Soup that gets past a serving robot's covers lands on a flat steel deck. Below an opening in that deck lie circuit boards. Something must keep the liquid out of the opening so that it runs off the deck's outer edge.

Datum: the opening's centre, on the deck's upper face.

- Opening: 218 mm across, 250 mm along.
- A computer plate 244 mm wide lies over it on the deck, and must lift straight out for service.
- Two round screw posts of the lid, 14 mm across, stand on the deck at (±116, 17).
- Outside, other screw posts begin at x ±143, and M6 nuts on the deck at x ±137.
- Heads of M6 screws, 10.5 mm across, stand on the deck at (±68, 138) and (±92, -139).
- Ribs of the cover hang 24 mm above the deck.
- No load except a careless hand.
- 3,000 a year.

A barrier made of strips would leak at its corners, so this is one closed frame, cut from closed-cell foam sheet on a steel-rule die. The die is cheap, and foam follows the painted deck without a machined seat. It is stuck down.

The inside is 248 × 250 mm. Across, that leaves 2 mm beside each end of the computer plate, which therefore lifts out freely, and just under 1 mm beside the lid's posts. Along, the frame stands flush with the opening's ends.

The section is 6 × 6 mm. Six wide gives the adhesive a fair width and keeps the wall from folding over. Six high is enough where liquid can run off the deck's edge, and stays far below the ribs. The outside, 260 × 262 mm, keeps 13 mm from the outer posts and 7 mm from the nuts, but only 1.75 mm from the screw heads at (±68, 138), so the wall can't grow much wider there and the frame must be stuck down flush with the opening's ends.

The part in CadQuery (millimetres):

```python
"""Deck dam."""

import cadquery as cq

DECK_OPENING, DAM = (218, 250, 5), (6, 6)  # every board lifts out through it; width and height of the foam dam round it
COMPUTER_PLATE = (244, 44)


def make_deck_dam():
    """What gets past the top cover runs off the deck's rim, and not on to the boards."""
    w, l = COMPUTER_PLATE[0] + 4, DECK_OPENING[1]
    dam = (
        cq.Workplane("XY")
        .rect(w + 2 * DAM[0], l + 2 * DAM[0])
        .extrude(DAM[1])
        .edges("|Z")
        .fillet(5 + DAM[0])
    )
    opening = cq.Workplane("XY").rect(w, l).extrude(DAM[1]).edges("|Z").fillet(5)
    return dam.cut(opening)


result = make_deck_dam()
```
